Floating cover of a robotic mower. Coordinates (x,y,z), mm, from the ground under the rear axle: x left, y tailward, z up.

- Ball sockets, 14 across: (0,−298,189), (±76,68,211); 2.9 screws 12 either side, seats 4 higher.
- 4.2 screws from below. Bumper: (±112,−345,174), (±134,−230,190), (±132,−152,200). Arch trims: (±129,−60,210), (±127,70,216). Tail panel: (±64,135,198), (±112,114,198).
- Bumper's edge: z 126, nose (0,−400), sides x ±164.
- Rim over wheels: (y,z) from (−89.5,208) to (119,218.5).
- Hatch: 126 wide, y −222 to 4, at its sides to 12; keeper screws (±67.5,−213±10,207); magnet 6×3, (0,−7,241.5).
- Stop button: 94×48, y 64; stems x ±30; 16 mm switch, z 222; lever screws (±42,16±10,209.6).
- Bump magnet 10×5: (−92,−80,169.5). M3 rain probes: (±4.5,18,237).

The chassis reaches z 217; stay below 290. The mower's 100 N may hang from it. Sun, rain. 20,000 yearly.

Nearly everything here hangs from the cover or pierces it, so one injection moulding with all its bosses saves brackets. ASA keeps its colour and toughness in the sun. Walls are 3 mm.

The roof rises from the nose to a ridge at z = 259, and the deck falls behind it, so rain runs off. Three cross ribs, 7 mm deep under the skin, stiffen the nose. Screw bosses and socket tubes hang straight down and draw with the core; the mould parts along the lower edge. Halfway up, the two front corners are hollow and lie up to 3 mm inside the brow above them, so the upper half can't lift straight off: each corner needs a slide that draws outward.

The hatch rests on a ledge along each side. Behind it a recess leaves room for fingers and holds the rain probes. The stop button sits in a well with its floor at z = 222. Water can collect there, so collars 4 mm high surround the two stem holes, and two 5 mm drains empty it.

Two scoops in the roof end in open vents. There the mould's halves shut on each other, so the vents' edges lean by 3° to keep them from scraping.

The part in CadQuery (millimetres):

```python
"""Shell."""

import cadquery as cq
from math import atan, degrees, hypot, radians, tan

WALL, DRAFT = 3, 1
SHUT_OFF = 3  # degrees, where a mould's halves shut on each other
BOSS_D = 8.6
PILOT_D = 3.5
SMALL_BOSS_D, SMALL_PILOT_D, SMALL_CLEAR_D = 6.4, 2.4, 3.2  # for 2.9 thread-forming screws
RIB, ROOT_R = 1.8, 1.2  # ribs, and the round at the root of a rib or wall
NOSE_Y, NOSE_Z, RIDGE_X, RIDGE_Y, HEIGHT = -398, 182.5, 103, -22, 259
CORNER_Y, HAUNCH_Y, HAUNCH_Z, TAIL_Y = -352, 119, 222.5, 163
SEAM_X, SEAM_Z, SIDE_LEAN = 164, 126, 0.21
BROW = [(0, NOSE_Y), (76, -382.5), (148, -355)]
SEAM = [(0, -400), (66, -393), (132, -372), (151, -358.5), (160, -340), (SEAM_X, -318)]
WAIST = [(0, -399), (60, -390.5), (120, -372.3), (141, -360), (152.5, -340), (156.5, -316)]  # halfway up, where the front corners are hollow
TAIL_BOW = (75, 148)
ARCH_FOOT_Y, ARCH_TOP_Y, ARCH_TOP_Z, TAIL_RIM = -127, -89.5, 208, 4
SCOOP = [(71, -203), (124, -203), (102, -60), (83, -60)]
SCOOP_FALL, SCOOP_VENT_W = 1, 16
RECESS = [(48, 4), (85, 24), (108, 125)]
RECESS_FLOOR_Z, RECESS_FALL = 241.5, 9.4
HATCH_W, HATCH_Y, HATCH_GAP, HATCH_SINK = 126, -222, 0.8, 0.8  # it sinks by so many degrees toward the ridge
HINGE_Y = HATCH_Y + 9
HINGE_Z = 214.9
KEEPER_X = 67.5
KEEPER_PITCH = 20
KEEPER_Z = 207
KNUCKLE_X = (HATCH_W / 2 - 17, HATCH_W / 2 - 1)
CATCH_Y = -7
BUTTON_W = 94
BUTTON_L = 48
BUTTON_Y = 64
BUTTON_WELL_Z = 222
BUTTON_STEM_X = 30
BUTTON_COLLAR = 4
SWITCH_D = 16
LEVER_Y = 16
LEVER_KEEPER_X = 42
RAIN_Y, RAIN_PITCH, RAIN_Z = 18, 9, 240.5
BUMP_AT, BUMP_Z = (-92, -80), 169.5  # level with the middle of the three posts, so that every push moves it
BAND_Z = 93.5
BUMPER_TOWERS = [(112, -345, 174), (134, -230, 190), (132, -152, 200)]  # x, y, top
TRIM_SCREWS = [(129, -60), (127, 70)]
TAIL_SCREWS, TAIL_TAB_Z = [(64, 135), (112, 114)], 198
WIDTH = 402
LID_FRONT_Z = 144
LID_REAR_Z = 166
POSTS = [(0, -298, LID_FRONT_Z), (76, 68, LID_REAR_Z), (-76, 68, LID_REAR_Z)]
POST_H = 45
SOCKET_D = 14
SOCKET_TOP = 8
SOCKET_EAR = (0.5, 4)
SOCKET_SCREW_X = 12


def lean(height, draft=DRAFT):
    return abs(height) * tan(radians(draft))


def pairs(points):
    """Each point and its mirror image on the right side."""
    return [(side * p[0], *p[1:]) for p in points for side in (1, -1)]


def whole(half):
    """A symmetric outline from its left half, nose to tail."""
    return [*half, *((-x, y) for x, y in reversed(half))]


def inset(points, by, closed=True):
    """An anticlockwise run of points, moved inward."""
    p = [cq.Vector(*q) for q in points]
    ways = [(b - a).normalized() for a, b in zip(p, p[1:] + p[:1])]
    before, after = ([ways[-1], *ways[:-1]], ways) if closed else ([ways[0], *ways[:-1]], [*ways[:-1], ways[-2]])
    moved = [q + cq.Vector(-a.y - b.y, a.x + b.x) * (by / (1 + a.dot(b))) for q, a, b in zip(p, before, after)]
    return [(q.x, q.y) for q in moved]


def at(points, part):
    """Copies of a part at some points."""
    places = [cq.Location(cq.Vector(*p)) for p in points]
    return cq.Workplane(obj=cq.Compound.makeCompound([s.moved(place) for place in places for s in part.solids().vals()]))


def placed(part, location):
    return cq.Workplane(obj=part.val().moved(location))


def pin(d, z0, z1, draft=DRAFT):
    """A boss or cored hole along z: d across at z0, narrowing by its draft toward z1."""
    h, base, way = abs(z1 - z0), cq.Vector(0, 0, z0), cq.Vector(0, 0, 1 if z1 > z0 else -1)
    if draft:
        return cq.Workplane(obj=cq.Solid.makeCone(d / 2, d / 2 - lean(h, draft), h, base, way))
    return cq.Workplane(obj=cq.Solid.makeCylinder(d / 2, h, base, way))


def pilot(d, z0, z1):
    """A cored hole with the least draft, its mouth at z0."""
    return pin(d, z0, z1, 0.5)


def slab(points, z0, z1, radius=0, draft=DRAFT):
    """An outline at z0 with round corners, narrowing by its draft toward z1."""
    face = cq.Face.makeFromWires(cq.Wire.makePolygon([cq.Vector(*p) for p in points], close=True))
    if radius:
        face = face.fillet2D(radius, face.Vertices())
    solid = cq.Solid.extrudeLinear(face, cq.Vector(0, 0, abs(z1 - z0)), draft)
    return cq.Workplane(obj=solid if z1 > z0 else solid.mirror("XY")).translate((0, 0, z0))


def pad(w, l, z0, z1, radius=0, draft=DRAFT):
    """A rectangular slab or rib, w along x and l along y."""
    return slab(whole([(w / 2, -l / 2), (w / 2, l / 2)]), z0, z1, radius, draft)


def across(profile, x0=-260, x1=260):
    """A side profile of (y, z) points, extruded from x0 to x1."""
    return cq.Workplane("YZ", origin=(x0, 0, 0)).polyline(profile).close().extrude(x1 - x0)


def beyond(location, rise):
    """All that lies above a tilted plane, or below it."""
    return placed(pad(2000, 2000, 0, rise, draft=0), location)


def corners(part, hollow, keep=lambda middle: True):
    """The edges where two faces meet at 30 degrees or more: the inside corners, or the outside ones."""
    shape, found = part.val(), []
    for edge in part.edges().vals():
        middle = edge.positionAt(0.5)
        if not keep(middle):
            continue
        faces = edge.ancestors(shape, "Face").Faces()
        first, second = (face.normalAt(middle) for face in (faces[0], faces[-1]))
        # just off the edge, over one face and under the other, there is material only at an inside corner
        if first.cross(second).Length > 0.5 and shape.isInside(middle + (first - second) * 0.05) == hollow:
            found.append(edge)
    return found


def tilted(y, z, angle):
    return cq.Location((0, y, z), (angle, 0, 0))


ROOF_RISE = (HEIGHT - NOSE_Z) / (RIDGE_Y - NOSE_Y)
DECK_FALL = (HEIGHT - HAUNCH_Z) / (HAUNCH_Y - RIDGE_Y)
DECK_FACE = tilted(RIDGE_Y, HEIGHT, -degrees(atan(DECK_FALL)))


def finger_recess(under):
    """What is cut from the deck behind the hatch."""
    floor = tilted(RECESS[0][1], RECESS_FLOOR_Z - under, -RECESS_FALL)
    deck = DECK_FACE * cq.Location(cq.Vector(0, 0, -under))
    plan = [(x, y - RECESS[0][1]) for x, y in inset(whole(RECESS), -under - lean(18, 14))]
    part = placed(slab(plan, 18 + under, -WALL, draft=14), floor)
    if under == WALL:  # round where it hangs from the deck
        part = part.union(placed(pad(WIDTH, WIDTH, 0, 30, draft=0), deck))
        part = part.newObject(corners(part, True)).fillet(ROOT_R)
    return part.cut(beyond(floor, -1000))


def roof_z(y, under=0):
    return HEIGHT + ROOF_RISE * (y - RIDGE_Y) - under * hypot(1, ROOF_RISE)


def deck_z(y):
    return HEIGHT - DECK_FALL * (y - RIDGE_Y)


def waist_z(y):
    return (SEAM_Z + roof_z(y)) / 2


def side_x(z, under=0):
    return SEAM_X - SIDE_LEAN * (z - SEAM_Z) - under * hypot(1, SIDE_LEAN)


def arch_y(z):
    return ARCH_FOOT_Y + (ARCH_TOP_Y - ARCH_FOOT_Y) * (z - BAND_Z) / (ARCH_TOP_Z - BAND_Z)


def lip_z(y):
    return ARCH_TOP_Z + (HAUNCH_Z - TAIL_RIM - ARCH_TOP_Z) * (y - ARCH_TOP_Y) / (HAUNCH_Y - ARCH_TOP_Y)


def arch():
    """Side profile of the room under the shell's rim: wheel arch and tail."""
    return [(arch_y(30), 30), (260, 30), (260, deck_z(260) - TAIL_RIM), (HAUNCH_Y, lip_z(HAUNCH_Y)), (ARCH_TOP_Y, ARCH_TOP_Z)]


def nose_wire(front, corner, end):
    """A closed section from its left half: front curve, corner curve and the side's end."""
    front, corner, end = [cq.Vector(*p) for p in front], [cq.Vector(*p) for p in corner], cq.Vector(*end)
    left = [cq.Edge.makeThreePointArc(*front), cq.Edge.makeSpline(corner), cq.Edge.makeLine(corner[-1], end)]
    back = cq.Edge.makeLine(end, cq.Vector(-end.x, end.y, end.z))
    return cq.Wire.assembleEdges([*left, back, *(e.mirror("YZ") for e in reversed(left))])


def level_wire(curve, z, inward=0, end_y=200):
    p = [(x, y, z) for x, y in inset(curve, inward, closed=False)]
    p[0] = (0, curve[0][1] + inward, z)
    return nose_wire(p[:3], p[2:], (p[-1][0], end_y, z))


def tail_outline(x, corner_y, bow, tip_y, z, front_y):
    """Two arcs that meet in a crease at the tail."""
    front, corner = cq.Vector(x, front_y, z), cq.Vector(x, corner_y, z)
    left = [cq.Edge.makeLine(front, corner), cq.Edge.makeThreePointArc(corner, cq.Vector(*bow, z), cq.Vector(0, tip_y, z))]
    return cq.Wire.assembleEdges([*left, *(e.mirror("YZ") for e in reversed(left)), cq.Edge.makeLine(cq.Vector(-x, front_y, z), front)])


def hull(under=0):
    """The shell's faceted body, so far under its outer face."""
    # inside, the brow's corner is rounder, so that the core draws
    brow = [(0, NOSE_Y + under), (BROW[1][0], BROW[1][1] + under * 1.04), (BROW[2][0] - under * 6, BROW[2][1] - under * 1.7)]
    corner_y = CORNER_Y + under * 6
    corner = [brow[2], (BROW[2][0] + 1.3 - under * 2.1, BROW[2][1] + 1.2 + under * 1.5), (side_x(roof_z(corner_y, under), under), corner_y)]
    top = nose_wire(*([(x, y, roof_z(y, under)) for x, y in run] for run in (brow, corner)), (side_x(roof_z(200, under), under), 200, roof_z(200, under)))
    plan = [(0, WAIST[0][1] + under), *inset(WAIST, under, closed=False)[1:-1], *((side_x(waist_z(y), under), y) for y in (WAIST[-1][1], 200))]
    waist = [(x, y, waist_z(y)) for x, y in plan]
    a, b, c = (cq.Vector(*p) for p in ((side_x(roof_z(CORNER_Y + 3)), CORNER_Y + 3, roof_z(CORNER_Y + 3)), (RIDGE_X, RIDGE_Y, HEIGHT), (side_x(HAUNCH_Z), HAUNCH_Y, HAUNCH_Z)))
    normal = (c - a).cross(b - a).normalized()
    shoulder = cq.Workplane(cq.Plane(a - normal * under, b - a, normal)).rect(2000, 2000).extrude(1000)
    ends = [tail_outline(190, 89 + out, (TAIL_BOW[0], TAIL_BOW[1] + out), TAIL_Y + out, z, -450) for z, out in ((100, 2.8 - under), (320, -2.8 - under))]

    part = cq.Workplane(obj=cq.Solid.makeLoft([level_wire(SEAM, SEAM_Z, under), nose_wire(waist[:3], waist[2:-1], waist[-1]), top]))
    if under == WALL:  # round inside the brow
        edges = corners(part, False, lambda p: NOSE_Z - 10 <= p.z <= HEIGHT and NOSE_Y <= p.y <= corner_y)
        part = part.newObject(edges).fillet(WALL / 2)
    part = part.cut(beyond(DECK_FACE * cq.Location(cq.Vector(0, 0, -under)), 1000))
    # scoops and finger recess
    mouth = SCOOP[0][1]
    plan = [(x, y - mouth) for x, y in inset(SCOOP, -under - lean(40, 2))]
    scoop = placed(slab(plan, 40, 0, draft=2), tilted(mouth, roof_z(mouth) - under - 0.02, SCOOP_FALL))
    part = part.cut(scoop).cut(scoop.mirror("YZ"))
    if not under:  # round along the scoops' floors
        edges = corners(part, True, lambda p: mouth + 1 <= p.y <= SCOOP[2][1] - 1)
        part = part.newObject(edges).fillet(ROOT_R)
    part = part.cut(finger_recess(under))
    if under == WALL:  # round where the scoops hang from the roof
        edges = corners(part, False, lambda p: mouth + 1 <= p.y <= RIDGE_Y - 20 and abs(p.x) <= SCOOP[1][0])
        part = part.newObject(edges).fillet(WALL / 2)
    # shoulders and tail
    part = part.cut(shoulder).cut(shoulder.mirror("YZ"))
    part = part.intersect(cq.Workplane(obj=cq.Solid.makeLoft(ends, True)))
    if under == WALL:  # round inside the flanks' and the deck's creases
        edges = sorted(corners(part, False, lambda p: p.z > NOSE_Z), key=lambda edge: edge.Length())[-2:]
        part = part.newObject(edges).fillet(WALL / 2)
        edges = corners(part, False, lambda p: RECESS[1][1] <= p.y <= HAUNCH_Y / 2 and abs(p.x) > RIDGE_X)
        part = part.newObject(edges).fillet(ROOT_R)
    return part


ROOF_ANGLE = degrees(atan(ROOF_RISE))
HATCH_FACE = tilted(HATCH_Y, roof_z(HATCH_Y), ROOF_ANGLE - HATCH_SINK)
LEDGE_Y, LEDGE_L = 25, 174  # along the hatch's face


def hatch_zone(gap, draft=0):
    """What is cut from the skin as the hatch."""
    gap_on_top = gap + lean(270 - roof_z(HATCH_Y), draft)
    zone = pad(HATCH_W + 2 * gap_on_top, 30 - HATCH_Y + 2 * gap_on_top, 270, 200, 2 + gap_on_top, draft)
    return zone.translate((0, (HATCH_Y + 30) / 2, 0)).cut(
        across([(-12, 190), (40, 190), (40, RECESS_FLOOR_Z + 1 - gap), (-12, RECESS_FLOOR_Z + 1 - gap)])
    )


def ledges(z0, z1, x0=-5, x1=3.8, longer=0):
    """A bar along each side of the hatch, from its face and its edge."""
    places = pairs([((HATCH_W + x0 + x1) / 2, LEDGE_Y + LEDGE_L / 2)])
    return placed(at(places, pad(x1 - x0, LEDGE_L + longer, z0, z1)), HATCH_FACE)


def scoop_vents():
    """The open end of each scoop."""
    (outer, y), (inner, _) = SCOOP[2:]
    vent = pad(SCOOP_VENT_W + 2.4, 7.4, roof_z(SCOOP[0][1], 5), roof_z(y, WALL + 0.5), draft=SHUT_OFF)  # its edges lean
    return at(pairs([((outer + inner) / 2, y + 1.9)]), vent)


def button_well(under, top):
    grow = 2 * (under + 0.6 + lean(top - BUTTON_WELL_Z))
    well = pad(BUTTON_W + grow, BUTTON_L + 1 + grow, top, BUTTON_WELL_Z - under, 6 + grow / 2)
    return well.translate((0, BUTTON_Y + 0.5, 0))  # the button swings a little to the rear


LEVER_Z = BUTTON_WELL_Z - 1.5 * WALL
LEVER_KEEPER_Z, LEVER_KEEPERS = LEVER_Z - HINGE_Z + KEEPER_Z, pairs([(LEVER_KEEPER_X, LEVER_Y)])
LEVER_SCREWS = [(x, y + way * KEEPER_PITCH / 2) for x, y in LEVER_KEEPERS for way in (-1, 1)]
KEEPER_SCREWS = pairs([(KEEPER_X, HINGE_Y + way * KEEPER_PITCH / 2) for way in (-1, 1)])
BUTTON_STEMS = pairs([(BUTTON_STEM_X, BUTTON_Y)])
RAIN_PROBES = pairs([(RAIN_PITCH / 2, RAIN_Y)])
SHELL_BOSSES = [*pairs(BUMPER_TOWERS), *pairs([(x, y, lip_z(y) + 0.4) for x, y in TRIM_SCREWS]), *pairs([(x, y, TAIL_TAB_Z) for x, y in TAIL_SCREWS])]
SOCKETS = [(x, y, z + POST_H) for x, y, z in POSTS]
SOCKET_SCREWS = [(x + side * SOCKET_SCREW_X, y, z) for x, y, z in SOCKETS for side in (1, -1)]


def make_shell():
    # bosses, socket tubes and ribs hang from the roof
    body = at(SHELL_BOSSES, pin(BOSS_D + 2 * lean(40, 0.5), 40, 0, 0.5))
    body = body.cut(at(SHELL_BOSSES, pilot(PILOT_D, 0, 40)))
    body = body.union(at(KEEPER_SCREWS, pin(SMALL_BOSS_D, KEEPER_Z + 20, KEEPER_Z, 0.5)))
    body = body.union(lever_hangers())
    body = (
        body.union(at(SOCKETS, pin(SOCKET_D, 27, SOCKET_TOP)))
        .cut(at(SOCKETS, pin(SOCKET_D - 5, SOCKET_TOP, 28, 0.5)))
        .union(at(SOCKET_SCREWS, pin(SMALL_BOSS_D + 0.4, 27, SOCKET_EAR[1], 0.5)))
        .cut(at(SOCKET_SCREWS, pilot(SMALL_PILOT_D, SOCKET_EAR[1], 28)))
    )
    body = (
        body.union(at([BUMP_AT], pin(15.5, 230, BUMP_Z, 0.5)))
        .cut(at([BUMP_AT], pin(10.1, BUMP_Z, BUMP_Z + 5, 0)))
        .cut(at([BUMP_AT], pin(9.4, BUMP_Z, 231, 0.5)))
    )
    for y in (-328, -278, HATCH_Y - 4.5):
        body = body.union(pad(310, RIB + 0.2, roof_z(y), roof_z(y) - 10).translate((0, y, 0)))
    body = body.union(ledges(3, -WALL - 2.5))
    body = body.intersect(hull(WALL / 2))
    body = body.union(hull().cut(hull(WALL)).cut(across(arch())))
    body = body.cut(scoop_vents())
    # hatch opening down to its ledges, and catch
    body = body.cut(hatch_zone(HATCH_GAP, 0.5).cut(ledges(-WALL, -WALL - 4, -6, 6, 2)))
    # eased by 0.3, so that the open hatch bears on its knuckles
    body = body.cut(pad(2 * KNUCKLE_X[0], 0.6, HINGE_Z - 2, HINGE_Z + 6, draft=0).translate((0, HATCH_Y - HATCH_GAP, 0)))
    body = body.union(pad(14, 18, RECESS_FLOOR_Z, RECESS_FLOOR_Z - 4.2, 3).translate((0, CATCH_Y + 2, 0)))
    body = body.cut(pin(6.1, RECESS_FLOOR_Z + 1, RECESS_FLOOR_Z - 3, 0).translate((0, CATCH_Y, 0)))
    body = body.cut(at(KEEPER_SCREWS, pilot(SMALL_PILOT_D, KEEPER_Z, KEEPER_Z + 8.5)))
    # stop button's well with its springs' collars, rain sensor's seat
    body = body.union(well_wall()).cut(button_well(0, 246))
    half_w, half_l = BUTTON_W / 2 + 2 * WALL, BUTTON_L / 2 + 2 * WALL
    edges = corners(body, True, lambda p: abs(p.x) <= half_w and abs(p.y - BUTTON_Y) <= half_l)
    body = body.newObject(edges).fillet(ROOT_R)
    body = body.union(at(BUTTON_STEMS, pin(12.5, BUTTON_WELL_Z, BUTTON_WELL_Z + BUTTON_COLLAR, 0.5)))
    body = body.cut(at(BUTTON_STEMS, pilot(10, BUTTON_WELL_Z + BUTTON_COLLAR, BUTTON_WELL_Z - WALL)))
    body = body.cut(pin(SWITCH_D + 0.2, BUTTON_WELL_Z, BUTTON_WELL_Z - WALL, 0).translate((0, BUTTON_Y, 0)))
    body = body.cut(at(pairs([(15, BUTTON_Y + 16)]), pin(5, BUTTON_WELL_Z, BUTTON_WELL_Z - WALL, 0)))  # drains
    body = body.union(pad(22, 14, RAIN_Z - 6.5, RAIN_Z + 1, 2).translate((0, RAIN_Y, 0)))
    body = body.cut(pad(18, 10, RAIN_Z + 1, RAIN_Z - 3.5, 1).translate((0, RAIN_Y, 0)))
    return body.cut(at(RAIN_PROBES, pin(SMALL_CLEAR_D, RAIN_Z, RAIN_Z - 7, 0)))


def lever_hangers():
    """Two bosses for each of the stop lever's keepers, and a web between them that closes its seat."""
    top, over_pin = RECESS_FLOOR_Z + 2, LEVER_KEEPER_Z + roof_z(HINGE_Y, WALL) - KEEPER_Z
    return (
        at(LEVER_KEEPERS, pad(2.2, KEEPER_PITCH, top, LEVER_Z - 3, draft=0.5))
        .cut(beyond(tilted(LEVER_Y, over_pin, ROOF_ANGLE), -1000))
        .union(at(LEVER_SCREWS, pin(SMALL_BOSS_D + 0.2, top, LEVER_KEEPER_Z, 0.5)))
        .cut(at(LEVER_SCREWS, pilot(SMALL_PILOT_D, LEVER_KEEPER_Z, LEVER_KEEPER_Z + 24)))
    )


def well_wall(under=WALL):
    return button_well(under, 246).cut(beyond(tilted(RECESS[0][1], RECESS_FLOOR_Z - 1, -RECESS_FALL), 1000))


result = make_shell()
```
